We need the arm that lifts a 160 g camera above a small robot and folds 90° fore and aft. All heights are from its pivot; the pivot axis is y.

- **Pivot:** an 8 mm shaft, on which the arm must turn when a clutch slips. Friction washers, 24 mm in diameter, grip it from both sides with 465 N; their faces are 10 mm apart.
- **Camera fork:** rests on the arm's top at 113 mm. Its spigot, 11.7 × 6.7 mm and 14 mm long, goes inside, with an M3 thread 4 mm below the top.
- **Lamps:** four boards, 8 mm wide, one on each side, from 79.5 to 104.5 mm, with solder pads at 82 mm. Their two wires come up from the bottom, past the shaft.

A duct may push with 13 N at 205 mm. Thirty a year.

Wires must run up the inside and a spigot must fit the top, so the mast is a rectangular tube: 6063-T6, 15 × 10 mm with a 1.5 mm wall. Its 12 × 7 mm bore takes the spigot with 0.3 mm of play. The 10 mm width puts its flat sides against the friction washers. The 15 mm depth lies fore and aft, the way the mast is pushed.

It is sawn to 129 mm and drilled in a jig. The pivot hole is reamed through both walls in line, so the mast rides straight on the shaft. The tube goes on 16 mm below the pivot, to support the washers down to their 12 mm radius.

A 13 N push at the camera's top gives about 2,670 N mm at the pivot. With the 8 mm hole taken out, the section modulus is 223 mm³, so the stress is 12 MPa.

Holes of 5 mm at 82 mm lead the wires out to the lamp boards. One 3.4 mm hole takes the fork's screw.

CAD program (FreeCAD, mm):

```python
"""Mast."""

import FreeCAD as App
import Part
from FreeCAD import Vector

CLEAR = {2: 2.4, 2.5: 2.9, 3: 3.4, 4: 4.5, 5: 5.3}
TUBE_W = 10
TUBE_H = 15
TUBE_WALL = 1.5
MAST_SHAFT_D = 8
MAST_LOW, MAST_TOP = -16, 113
LAMP_Z = 94
LAMP_PAD_X = -12
WIRE_HOLE_D = 5
SPIGOT_SCREW = 4

X = Vector(1, 0, 0)
Y = Vector(0, 1, 0)

mast = Part.makeBox(TUBE_H, TUBE_W, MAST_TOP - MAST_LOW,
                    Vector(-TUBE_H / 2, -TUBE_W / 2, MAST_LOW))
bore = Part.makeBox(TUBE_H - 2 * TUBE_WALL, TUBE_W - 2 * TUBE_WALL, MAST_TOP - MAST_LOW,
                    Vector(-TUBE_H / 2 + TUBE_WALL, -TUBE_W / 2 + TUBE_WALL, MAST_LOW))
mast = mast.cut(bore)

# both walls ride on the shaft
mast = mast.cut(Part.makeCylinder(MAST_SHAFT_D / 2, 2 * TUBE_W, Vector(0, -TUBE_W, 0), Y))
wire_z = LAMP_Z + LAMP_PAD_X
mast = mast.cut(Part.makeCylinder(WIRE_HOLE_D / 2, 2 * TUBE_W, Vector(0, -TUBE_W, wire_z), Y))
mast = mast.cut(Part.makeCylinder(WIRE_HOLE_D / 2, 2 * TUBE_H, Vector(-TUBE_H, 0, wire_z), X))
mast = mast.cut(Part.makeCylinder(CLEAR[3] / 2, TUBE_W, Vector(0, 0, MAST_TOP - SPIGOT_SCREW), Y))

result = mast
Part.show(result)
```
